An underwater vehicle's 7.6 mm tether takes a turn and a half round a plastic thimble, and this part, one per vehicle and 600 a year, must keep its tail from slipping when the tether is hauled with 280 N in sea water. The thimble's barrel is 42 mm across and 21 wide, between two rims 55 mm across and 3 thick; the two turns cross its top 12.5 mm apart, evenly about the middle of its width, and there two M3 tapped holes go down into the barrel, 5.5 mm either side of the vertical through its axis. The tether's jacket mustn't be cut.

Friction does most of the holding. At a coefficient of 0.2, a turn and a half leaves 280 x e^(-0.2 x 9.4) = 43 N at the second crossing, so a small block over both turns is enough.

Its underside is an arc of 27.5 mm radius, which seats on the thimble's rims. The tether stands 21 + 7.6 = 28.6 mm from the axis, so each turn is squeezed by 1.1 mm. The rims stop the block there, however hard the screws are pulled, and the jacket survives.

The block is 27 mm wide, the same as the thimble over its rims, and 24 mm long. It is 6 mm thick at the crown. Two 3.4 mm holes lie in the 4.9 mm gap between the turns.

All corners of the section have 2 mm radii, so no edge bites the tether. Since the section is constant, it is milled from an aluminium block in one profile, then drilled and anodised.

The part in FreeCAD (millimetres):

```python
"""Tether clamp. The thimble's axis is z."""

import FreeCAD as App
import Part
from FreeCAD import Vector

CLEAR = {3: 3.4}  # clearance holes
THIMBLE = dict(width=21, rim=55, cheek=3)
TETHER_CLAMP = dict(length=24, height=6, screws=11)  # it seats on the thimble's rims, and pinches both turns

THIMBLE_L = THIMBLE["width"] + 2 * THIMBLE["cheek"]

c, rim = TETHER_CLAMP, THIMBLE["rim"] / 2
clamp = Part.makeBox(c["length"], 2 * c["height"], THIMBLE_L, Vector(-c["length"] / 2, rim - c["height"], -THIMBLE_L / 2))
clamp = clamp.cut(Part.makeCylinder(rim, THIMBLE_L, Vector(0, 0, -THIMBLE_L / 2)))
edges = [e for e in clamp.Edges if e.BoundBox.ZLength > THIMBLE_L - 0.01]
clamp = clamp.makeFillet(2, edges)  # so that no edge bites the tether
for side in (-1, 1):
    hole = Part.makeCylinder(CLEAR[3] / 2, rim + 2 * c["height"], Vector(side * c["screws"] / 2, 0, 0), Vector(0, 1, 0))
    clamp = clamp.cut(hole)

result = clamp
Part.show(result)
```
